- Lies on a concrete floor under one foot of a robot track, spreads its load and holds it down.
- Datum: the leg's axis, y outward.
- Two M16 levelling screws press on the plate at (±23, 95).
- Two M16 hold-down screws thread into it at (±80, 95), 18 mm deep.
- The foot above covers x = ±100, y = -60 to 130.
- It is fixed by M16 chemical anchors with 30 mm washers. Their 18 mm holes are drilled through the plate once the track is in line.
- Load: 8 kN down, and 2 kN along the bed in a buffer stop.
- Coolant reaches the floor.
- The aisle ends 275 mm outside the leg's axis.
- Make 1,200 a year.

The anchors are drilled with the track standing, so they must lie outside the foot. Four go at x = ±100, at y = -120 and 150. The outer washers then clear the foot by 5 mm. With 25 mm from each hole's centre to the edge, the plate becomes 250 x 320 mm, set 15 mm outward of the leg. It ends at y = 175, well inside the aisle.

The anchor holes are 20 mm, so the 18 mm drill passes through and the plate serves as its own template.

At 20 mm thick the plate holds the full 18 mm of hold-down thread without nuts underneath, and lies flat on the concrete. Spread over the plate, 8 kN is 0.1 MPa on average. The levelling screws press 80 mm outward of its middle, so taken as rigid it bears on its outer 240 mm only, and the pressure rises to 2 x 8000 / (250 x 240) = 0.27 MPa at the outer edge, which is still little for concrete.

S235 is ample. The outline is laser-cut with 15 mm corner radii, and the upper edges are broken because people walk beside them. The holes are then drilled and tapped. Zinc plating stands up to the coolant and keeps the threads clean, where paint would fill them.

The part in build123d (millimetres):

```python
"""Floor plate."""

from build123d import *

FLOOR_PLATE_T = 20
FLOOR_PLATE = [(-125, -145, 15), (125, -145, 15), (125, 175, 15), (-125, 175, 15)]
ANCHORS, ANCHOR_HOLE = [(x, y) for x in (-100, 100) for y in (-120, 150)], 20  # the 18 mm drill of an M16 chemical anchor passes
HOLD_DOWNS = [(-80, 95), (80, 95)]


def outline(corners, plane=Plane.XY):
    """A face through corners (x, y) or (x, y, radius)."""
    area = sum(a[0] * b[1] - a[1] * b[0] for a, b in zip(corners, corners[1:] + corners[:1]))
    with BuildSketch(plane) as face:
        Polygon(*[c[:2] for c in (corners if area > 0 else corners[::-1])], align=None)
        for x, y, radius in (c for c in corners if len(c) > 2):
            fillet(face.vertices().sort_by_distance((x, y, 0))[0], radius)
    return face.sketch


corners = FLOOR_PLATE
thickness = FLOOR_PLATE_T
holes = [(16, HOLD_DOWNS), (ANCHOR_HOLE, ANCHORS)]

with BuildPart() as plate:
    extrude(outline(corners), thickness)
    for d, places in holes:
        with Locations(*places):
            Hole(d / 2)

result = plate.part
```
